This upright panel joins a toy car's deck to its roof and carries one end of the front axle. 100,000 a year. Datum: x = 0 at the front axle, positive to the tail; height 0 at the deck's top.

The deck is 2.5 mm thick, with 2.6 mm wide slots from x = -7 to 8 and from 35.3 to 49.3. The axle is 2 mm wire, turning 5.3 mm below the datum. The roof is a 2.5 mm sheet with its underside at 21.3 and a slot 10.3 x 2.6 mm centred on x = 43.1. Under the deck, your panel must stop a neighbour's arm at x = 49.5 from sliding forward.

Keep between x = -20, where a switch moves, and 59. The roof presses down with 25 N. A child fits it without tools or glue, and it must not lift at the axle.

A flat panel with a cut outline does all of this, so it is laser-cut from 2.5 mm plywood.

The front foot runs on below the deck as a 9 mm wide lug with a 2.2 mm hole, in which the axle turns dry; 3.6 mm of wood remains under the hole. A toe on the lug reaches 2.5 mm forward under the deck, so the axle end cannot lift. The panel goes in with its tail 4.2 degrees up, and the bottom edge rises 0.8 mm toward the nose to allow that.

Swinging it down presses the rear tenon home. This is 14.2 mm long in a 14 mm slot, and L-shaped slits make its ends springy, so it grips without splitting the deck. It stands 1.5 mm out below, 0.1 mm ahead of the neighbour's arm. The roof tenon is 10.5 mm long, with two slits for the same reason. Two slanted vents complete the panel.

CAD program (build123d, mm):

```python
"""Cabin side. x = 0 is 35.3 behind the front axle, y = 0 is the top of the deck. The front tenon runs on as the front axle's lug, and hooks under the deck."""

import math
from build123d import *

PLY = 2.5  # three-ply basswood craft sheet; each batch is measured, and cut to its thickness
GRIP = 0.2  # a tenon is so much longer than its mortise: twice the laser's scatter
SLIT = 0.25  # relief slits, which make the ends of a tenon springy
LEAD_IN = 0.5
VENT_W, VENT_R = 2, 0.8
AXLE_HOLE = 2.2
AXLE_Z = 15.7
FRONT_X = -35.3
DECK_Z = 18.5
DECK_TOP = DECK_Z + PLY
CABIN_H, CABIN_BACK, SIDE_NOSE = 21.3, 19, -53.2
SIDE_EDGE = [(CABIN_BACK, 0, 0), (CABIN_BACK - 0.6, CABIN_H, 0), (-2.5, CABIN_H, 0), (-26.5, 10.2, 4), (-41.8, 10.2, 5), (SIDE_NOSE, 5.2, 3.5)]
SIDE_VENT_XS, SIDE_VENT_Z, SIDE_VENT_L, SIDE_VENT_ANGLE = (-8, 5.8), 10.9, 18.2, 25
TENON_L, TENON_X = 14, 7
TENON_DROP = 1.5  # below the deck
FINGER_W, FINGER_H = 2.4, 2.6  # the springy end of a tenon, freed by an L-shaped slit
LUG_DROP, LUG_R = 7.5, 4  # front axle lug below the deck
TOE_L, TOE_H = 2.5, 4  # the lug's toe reaches forward under the deck, which rests on it
LUG_FRONT = FRONT_X - TENON_L / 2
SIDE_TILT = 4.2  # the toe is pushed home with the tail so far up, and the rear tenon then locks it
ROOF_X = 7.8
ROOF_TENON_L, ROOF_SLIT_X, ROOF_SLIT_L = 10.3, 3, 4
HANGING = (Align.CENTER, Align.MAX)
SIDES = (-1, 1)


def outline(corners):
    """A face through corners (x, y) or (x, y, radius)."""
    points = [corner[:2] for corner in corners]
    if sum(a[0] * b[1] - b[0] * a[1] for a, b in zip(points, points[1:] + points[:1])) < 0:
        points.reverse()
    with BuildSketch() as face:
        Polygon(*points, align=None)
        for x, y, *radius in corners:
            if any(radius):
                fillet(face.vertices().sort_by_distance((x, y, 0))[0], radius[0])
    return face.sketch


def tenon(x, length, height):
    """A tenon on y = 0 with chamfered tips; it hangs down if its height is negative."""
    half, tip = (length + GRIP) / 2, height - math.copysign(LEAD_IN, height)
    return outline([(x - half, 0), (x + half, 0), (x + half, tip), (x + half - LEAD_IN, height), (x - half + LEAD_IN, height), (x - half, tip)])


core = TENON_L / 2 - FINGER_W - SLIT / 2
lift = (LUG_FRONT - SIDE_NOSE) * math.tan(math.radians(SIDE_TILT))
finger, toe, foot = LUG_FRONT - GRIP / 2, LUG_FRONT - TOE_L, -PLY - LUG_DROP
with BuildPart() as side:
    with BuildSketch():
        add(outline([(SIDE_NOSE, lift), (finger, 0), *SIDE_EDGE]))
        add(tenon(TENON_X, TENON_L, -PLY - TENON_DROP))
        add(outline([(finger, 0), (finger, SLIT - PLY), (FRONT_X - core, SLIT - PLY), (FRONT_X - core, -PLY), (toe + LEAD_IN, -PLY), (toe, -PLY - LEAD_IN),
                     (toe, -PLY - TOE_H, 2), (FRONT_X - core, -PLY - TOE_H), (FRONT_X - core, foot, LUG_R - 1), (FRONT_X + core, foot, LUG_R), (FRONT_X + core, 0)]))
        with Locations((0, CABIN_H)):
            add(tenon(ROOF_X, ROOF_TENON_L, PLY))
        for x, way, low in ((FRONT_X, -1, -PLY), (TENON_X, -1, foot), (TENON_X, 1, foot)):
            root, inner, end = x + way * core, x + way * (core + SLIT), x + way * TENON_L / 2
            add(outline([(root, low), (inner, low), (inner, FINGER_H - SLIT), (end, FINGER_H - SLIT), (end, FINGER_H), (root, FINGER_H)]), mode=Mode.SUBTRACT)
        with Locations(*[(ROOF_X + way * ROOF_SLIT_X, CABIN_H + PLY) for way in SIDES]):
            Rectangle(SLIT, ROOF_SLIT_L, align=HANGING, mode=Mode.SUBTRACT)
        with Locations(*[(x, SIDE_VENT_Z) for x in SIDE_VENT_XS]):
            RectangleRounded(SIDE_VENT_L, VENT_W, VENT_R, rotation=SIDE_VENT_ANGLE, mode=Mode.SUBTRACT)
        with Locations((FRONT_X, AXLE_Z - DECK_TOP)):
            Circle(AXLE_HOLE / 2, mode=Mode.SUBTRACT)
    extrude(amount=PLY)

result = side.part
```
